Design the plate that joins a robot's carrying frame to the side wall of a spray booth. Take as datum the front faces of the two beams, at mid-height between them.

- Beams: 100 mm square closed steel tubes, reaching from 0 to 100 mm behind the datum, centred 207.5 mm above and below it. Their ends are welded to your plate all round.
- Wall: M12 threads at 30 and 95 mm behind the datum, at heights +118, −15, −135 and −283 mm.
- Room on the wall: 30 mm ahead to 320 mm behind, and down to −380 mm. A supply entry starts at +267 mm.

Frame, robot and payload weigh about 260 kg, shared by two plates. With the robot's overhang, no bolt sees more than 1 kN across it. Paint mist settles everywhere. Yearly need: 600.

The plate has to spread two beam ends over eight wall threads, all in one plane, so a flat laser-cut sheet of S235 does it. It is 12 mm thick and welds readily to the tubes.

The outline leaves a ledge round each beam for the fillet weld: 14 mm in front and 7.5 mm above the upper beam, which also keeps the top at +265 mm, under the supply entry. It runs down to −305 mm, so the lowest washers lie fully on the plate. The upper part reaches back to 290 mm and the rear edge tapers to 130 mm at the bottom.

The bolt holes are 13.5 mm, which lets the frame settle on the wall's threads. At 1 kN a bolt, clamping friction carries the load.

Both tubes are closed by the welding, so a 6.6 mm hole in line with the middle of each one vents it.

CAD program (CadQuery, mm):

```python
"""End plate, drawn lying flat: X runs back from the beams' front faces, Y up from mid-height between them, Z through the thickness.

The y and z of the wall bolts are X and Y here.
"""

import math
import cadquery as cq

CLEARANCE = {3: 3.4, 4: 4.5, 5: 5.5, 6: 6.6, 8: 9, 10: 11, 12: 13.5, 16: 18}
BEAM = 100
BEAM_PITCH = 415
END_THICK, END_FRONT, END_TOP, END_BOTTOM = 12, -14, 265, -305
END_DEPTH_TOP, END_DEPTH_BOTTOM, END_KNEE = 290, 130, 120
WALL_BOLTS = [(y, z) for z in (118, -15, -135, -283) for y in (30, 95)]


def slope(a, b):
    """The ends of the straight edge that touches two corner circles (x, y, radius)."""
    angle = math.atan2(b[1] - a[1], b[0] - a[0]) - math.acos((a[2] - b[2]) / math.dist(a[:2], b[:2]))
    return [(x + r * math.cos(angle), y + r * math.sin(angle)) for x, y, r in (a, b)]


SLOPE_START, SLOPE_END = slope((END_DEPTH_BOTTOM - 10, END_BOTTOM + 10, 10), (END_DEPTH_TOP - 30, END_KNEE, 30))
END_VENTS = [(BEAM / 2, z) for z in (BEAM_PITCH / 2, -BEAM_PITCH / 2)]  # vent the welded beams

plate = (
    cq.Workplane("XY")
    .moveTo(END_DEPTH_TOP - 10, END_TOP)
    .lineTo(END_FRONT + 6, END_TOP)
    .tangentArcPoint((END_FRONT, END_TOP - 6), relative=False)
    .lineTo(END_FRONT, END_BOTTOM + 6)
    .tangentArcPoint((END_FRONT + 6, END_BOTTOM), relative=False)
    .lineTo(END_DEPTH_BOTTOM - 10, END_BOTTOM)
    .tangentArcPoint(SLOPE_START, relative=False)
    .lineTo(*SLOPE_END)
    .tangentArcPoint((END_DEPTH_TOP, END_KNEE), relative=False)
    .lineTo(END_DEPTH_TOP, END_TOP - 10)
    .tangentArcPoint((END_DEPTH_TOP - 10, END_TOP), relative=False)
    .close()
    .extrude(END_THICK)
)
plate = (
    plate.faces(">Z")
    .workplane(origin=(0, 0, 0))
    .pushPoints(WALL_BOLTS)
    .hole(CLEARANCE[12])
)
plate = (
    plate.faces(">Z")
    .workplane(origin=(0, 0, 0))
    .pushPoints(END_VENTS)
    .hole(CLEARANCE[6])
)

result = plate
```
